A small alternator on a motor's shaft reports speed up to 3,000 rpm, and this is one layer of its 10 mm thick stator core. A six-pole magnet 44 mm across turns inside; nine coils of 35 turns of 0.5 mm wire, on 1 mm of insulation, surround it. The core drops into an 80 mm bore and is gripped on both faces outside a 74 mm circle, and the production plan calls for 60,000 layers a year.

The field reverses 150 times a second in each direction at full speed, so the core is built from insulated 0.5 mm electrical steel, twenty sheets to a pack. A progressive die pays at 60,000 a year.

Nine teeth carry one coil each, three coils to a phase. The teeth are 7 mm wide with parallel sides, so a coil fits evenly along its length. Shoes at their tips leave 2.4 mm mouths, through which the 0.5 mm wire is wound.

The bore is 45.6 mm, which gives 0.8 mm of air round the magnet. The outside is 79.9 mm and drops into its seat. The slots end near radius 35, so they don't cut into the gripped rim. Three notches behind teeth keep the weld seams below the outside.

CAD program (CadQuery, mm):

```python
"""Tacho sheet."""

from math import cos, radians, sin
import cadquery as cq

TACHO_D = 80
TACHO_BORE = 45.6
TACHO_TEETH = 9
TACHO_SHEET_T, TACHO_PLAY, TACHO_NOTCH_D = 0.5, 0.1, 3
TOOTH_W, TACHO_YOKE_R, TACHO_SHOE_R = 7, 35, 24.3


def tacho_slot_corners():
    """A slot about +x, between two parallel-sided teeth."""
    half = radians(180 / TACHO_TEETH)
    flank = [
        (along * cos(half) + TOOTH_W / 2 * sin(half), along * sin(half) - TOOTH_W / 2 * cos(half))
        for along in (TACHO_SHOE_R + 0.5, TACHO_YOKE_R - 0.5)
    ]
    side = [(TACHO_BORE / 2 - 1, 1.2), (TACHO_SHOE_R, 1.2), *flank]
    return [(r, -w) for r, w in side] + [(TACHO_YOKE_R + 0.5, 0)] + side[::-1]


sheet = (
    cq.Workplane("XY")
    .circle((TACHO_D - TACHO_PLAY) / 2)
    .circle(TACHO_BORE / 2)
    .extrude(TACHO_SHEET_T)
)

slot = cq.Workplane("XY").polyline(tacho_slot_corners()).close().extrude(TACHO_SHEET_T)
for k in range(TACHO_TEETH):
    sheet = sheet.cut(slot.rotate((0, 0, 0), (0, 0, 1), (2 * k + 1) * 180 / TACHO_TEETH))

notches = (
    cq.Workplane("XY")
    .polarArray(TACHO_D / 2, 0, 360, 3)
    .circle(TACHO_NOTCH_D / 2)
    .extrude(TACHO_SHEET_T)
)
sheet = sheet.cut(notches)  # the weld seams lie below the rim

result = sheet
```
